- Holds fine polyester filter cloth, 0.5 mm thick, in the long wall of a pool robot's dirt basket.
- Datum: the window's centre, on the wall's outer face.
- Window: 176 mm wide, 132 mm high, corner radius 4 mm, in a wall 2.5 mm thick.
- Water flows from inside the basket outward. With a clogged cloth the difference is 0.1 bar, or 232 N in all.
- Free room outside the wall: 10 mm. At one of the two windows the door's spring tab stands in it, close to the wall: 24 mm wide, in the middle, up to 8 mm above the window's lower edge. Inside, the cloth should lie open, so that it rinses clean.
- Goes in from inside by hand, without tools, and comes out for replacement.
- Chlorinated water.
- Each basket takes two; 80,000 a year.

The flow pushes outward, so the frame enters from inside and a flange, 2.5 mm wider than the window all round, takes the load. Four barbs, 12 mm wide, catch 0.5 mm behind the wall and only keep the frame in place. The flange is notched over each barb, so the mould needs no slides.

PP is moulded straight onto the cloth, which saves gluing. The cloth lies on the inner face, where a hose can rinse it.

Bars divide the window into ten openings. Four upright ribs carry the load across the 132 mm height. Each takes a strip 34 mm wide, a moment of 0.74 N m. With the frame's 4 mm alone a 2.6 mm bar would see over 100 MPa and break. The ribs therefore reach 7 mm outside the wall, for 11 mm of depth in all, and the stress falls to about 14 MPa. Their ends slope back to the frame. With five columns no rib stands in the middle, and the nearest two clear the door's tab by 3.6 mm each.

The model, in CadQuery:

```python
"""Long filter frame. Its origin is the window's centre on the wall's outer face; x runs along the window, y up it and z into the basket."""

import math
import cadquery as cq

wall = 2.5
draft = 1.0
barb = 0.5
window_h = 132.0
long_window = 176.0
barb_w = 12.0
filter_rib = 7.0


def tan(degrees):
    return math.tan(math.radians(degrees))


def around(shape):
    """A feature of one corner, with its twins on the other three."""
    return shape.mirror("XZ", union=True).mirror("YZ", union=True)


def barb_notches(width):
    """The flange is notched over each barb."""
    x0, x1 = width / 2 - 0.1, width / 2 + 4
    height = wall + 2
    growth = 2 * height * tan(2)
    notch = (
        cq.Workplane("XY", origin=((x0 + x1) / 2, window_h / 4, -0.05))
        .rect(x1 - x0, barb_w)
        .workplane(offset=height)
        .rect(x1 - x0 + growth, barb_w + growth)
        .loft(ruled=True)
    )
    return around(notch)


width = long_window
columns = 5

pitch, half = (width - 7) / columns, (window_h - 7) / 2

frame = cq.Workplane("XY").rect(width - 0.2, window_h - 0.2).extrude(wall).edges("|Z").fillet(4)
flange = (
    cq.Workplane("XY", origin=(0, 0, wall))
    .rect(width + 5, window_h + 5)
    .extrude(1.5)
    .edges("|Z")
    .fillet(5)
)
frame = frame.union(flange)

opening = cq.Sketch().rect(pitch - 2.6, half - 2.6).vertices().fillet(2)
pocket = cq.Workplane("XY", origin=(0, 0, -0.5)).placeSketch(opening).extrude(5, taper=2)
frame = frame.cut(
    cq.Workplane("XY").rarray(pitch, half, columns, 2).eachpoint(lambda loc: pocket.val().moved(loc))
)

back = [(-half - 2, 0.5), (-half - 2, 0), (5 - half, -filter_rib), (half - 5, -filter_rib), (half + 2, 0), (half + 2, 0.5)]
top = 2.6 / 2
bottom = top - (filter_rib + 1) * tan(draft)
rib = (
    cq.Workplane("XZ")
    .polyline([(-top, 0.5), (-bottom, -filter_rib - 0.5), (bottom, -filter_rib - 0.5), (top, 0.5)])
    .close()
    .extrude(window_h / 2, both=True)
    .intersect(cq.Workplane("YZ").polyline(back).close().extrude(2, both=True))
)
frame = frame.union(
    cq.Workplane("XY").rarray(pitch, 1, columns - 1, 1).eachpoint(lambda loc: rib.val().moved(loc))
)

edge = width / 2
profile = [(edge - 2.5, 0.5), (edge - 2.4, -2.2), (edge - 0.4, -2.2), (edge + barb, -0.6), (edge + barb, 0.5)]
tooth = (
    cq.Workplane("XZ", origin=(0, -(window_h / 2 - barb_w) / 2, 0))
    .polyline(profile)
    .close()
    .extrude(barb_w)
)
frame = frame.union(around(tooth)).cut(barb_notches(width))

result = frame
```
